The shin of a hopping robot is a pair of flat links, one on each side of the knee servo. One drawing should serve both sides. Four a year.

Datum: knee axis, x toward the ankle.
- On the driven side: servo horn with a 6.9 mm pilot and four M2 threads on a 15 mm circle. On the other: a hub with a shank of 6.96 mm.
- Ankle at x = 95: a bush with a shank of 5.96 mm.
- A tie bar joins the pair: two M3 screws, 7 mm either side of mid-length and 4.5 mm off the axis line, on the side away from the rod.
- A parallel rod moves in the link's own plane. Its 12 mm eyes come within 12 mm of the axis line, centre to line, about a third of the length from either end.
- Load: 4.0 N m from the horn, or 42 N across the ankle. The 42 N may land on the toe, 64 mm ahead of the ankle, or on the heel, 86 mm behind it. The rod keeps the sole level, so the driven link then also takes 42 x 64 / 12 = about 225 N of push, or 42 x 86 / 12 = about 300 N of pull, along its axis line.

The rod sets the shape. A straight link 15 mm wide reaches 7.5 mm from its axis line and the rod's eye another 6 mm: 13.5 mm, where only 12 are available. I bow the link 4.5 mm away from the rod, which leaves more than 2 mm at the closest points. The tie's screws then fall in the middle of the strip.

It is flat, so it is laser cut from 1.5 mm 7075-T6, and both bores are reamed, 7 mm and 6 mm, to run on hub and bush. Up to the tie, the driven link may carry the whole torque. Beside the first slot it sees about 42 x 77 = 3.2 N m, or 65 MPa. A landing on the toe adds 225 N of push on 12 mm2, or 19 MPa, and because the bowed strip lies 2.8 mm off the axis line there, another 12 MPa of bending. That makes 96 MPa, where 7075-T6 yields above 450. The push could also buckle so thin a strip sideways. Clamped to the horn, held at the ankle and counted as slotted all the way (8 x 1.5^3 / 12 = 2.25 mm4), it stands 20 x 71000 x 2.25 / 95^2 = about 350 N, even without the tie's help.

The knee end is a round eye of 22 mm for the horn. Its screw holes are 2.2 mm, a close fit, because each M2 takes about 130 N of the torque. The hub side leaves them empty, and one drawing serves both.

The model, in FreeCAD:

```python
"""Shin link."""

from math import acos, atan2, cos, radians, sin
import FreeCAD as App
import Part
from FreeCAD import Vector

THIN = 1.5
M2_CLOSE = 2.2
M3_CLOSE = 3.2
HORN_PCD = 15
HORN_HOLES = [(HORN_PCD / 2 * cos(radians(a)), HORN_PCD / 2 * sin(radians(a))) for a in (45, 135, 225, 315)]
HUB_BORE = 7
BUSH_BORE = 6
HORN_EYE_R = 11
SHIN = 95
LEG_LINK_WIDTH = 15
LINK_BOW = 4.5
LEG_TIE_PITCH = 14
CORNER_R = 12


def arc(a, b, c):
    return Part.Arc(a, b, c).toShape()


def plate(edges):
    return Part.Face(Part.Wire(edges)).extrude(Vector(0, 0, THIN))


def holes(d, *centres):
    return [Part.makeCylinder(d / 2, THIN, Vector(x, y, 0)) for x, y in centres]


def slot(length, width, centre, angle=0):
    x, r = (length - width) / 2, width / 2
    cutter = plate([
        Part.LineSegment(Vector(-x, -r, 0), Vector(x, -r, 0)).toShape(),
        arc(Vector(x, -r, 0), Vector(x + r, 0, 0), Vector(x, r, 0)),
        Part.LineSegment(Vector(x, r, 0), Vector(-x, r, 0)).toShape(),
        arc(Vector(-x, r, 0), Vector(-x - r, 0, 0), Vector(-x, -r, 0)),
    ])
    cutter.rotate(Vector(0, 0, 0), Vector(0, 0, 1), angle)
    cutter.translate(centre)
    return cutter


def horn_holes():
    """A link's end at a servo: the bore takes the horn's pilot or an idler hub."""
    return holes(HUB_BORE, (0, 0)) + holes(M2_CLOSE, *HORN_HOLES)


def along(line, u):
    """The point at a fraction of a centre line."""
    return line.valueAt(line.FirstParameter + u * (line.LastParameter - line.FirstParameter))


def eye_fillet(line, side):
    """Between the horn eye and the bar's upper (1) or lower (-1) edge: eye end, middle, bar end."""
    hub, bow_r = line.Curve.Center, line.Curve.Radius
    edge_r = bow_r - side * LEG_LINK_WIDTH / 2
    to_hub = edge_r - side * CORNER_R
    to_eye = HORN_EYE_R + CORNER_R
    turn = acos((to_eye**2 + bow_r**2 - to_hub**2) / (2 * to_eye * bow_r))
    a = atan2(hub.y, hub.x) - turn
    centre = Vector(to_eye * cos(a), to_eye * sin(a), 0)
    on_eye = centre * (HORN_EYE_R / to_eye)
    on_bar = hub + (centre - hub) * (edge_r / to_hub)
    way = (on_eye - centre) + (on_bar - centre)
    middle = centre + way * (CORNER_R / way.Length)
    return on_eye, middle, on_bar


def leg_tie_screws(length):
    """In a leg link, about its middle."""
    return [(length / 2 + k * LEG_TIE_PITCH / 2, -LINK_BOW) for k in (1, -1)]


length = SHIN
half = LEG_LINK_WIDTH / 2

# A round-ended bowed bar from the origin along x, with the horn eye at the origin
end = Vector(length, 0, 0)
line = arc(Vector(0, 0, 0), Vector(length / 2, -LINK_BOW, 0), end)
across = (end - line.Curve.Center) * (half / line.Curve.Radius)
eye_top, mid_top, bar_top = eye_fillet(line, 1)
eye_low, mid_low, bar_low = eye_fillet(line, -1)

link = plate([
    arc(eye_top, Vector(-HORN_EYE_R, 0, 0), eye_low),
    arc(eye_low, mid_low, bar_low),
    arc(bar_low, Vector(length / 2, -LINK_BOW - half, 0), end + across),
    arc(end + across, Vector(length + half, 0, 0), end - across),
    arc(end - across, Vector(length / 2, -LINK_BOW + half, 0), bar_top),
    arc(bar_top, mid_top, eye_top),
])

cutters = horn_holes()
cutters += holes(BUSH_BORE, (length, 0))
cutters += holes(M3_CLOSE, *leg_tie_screws(length))
cutters.append(slot(length / 2 - 26, 7, along(line, 0.26), -6))
cutters.append(slot(length / 2 - 22, 7, along(line, 0.77), 7))

result = link.cut(cutters)
Part.show(result)
```
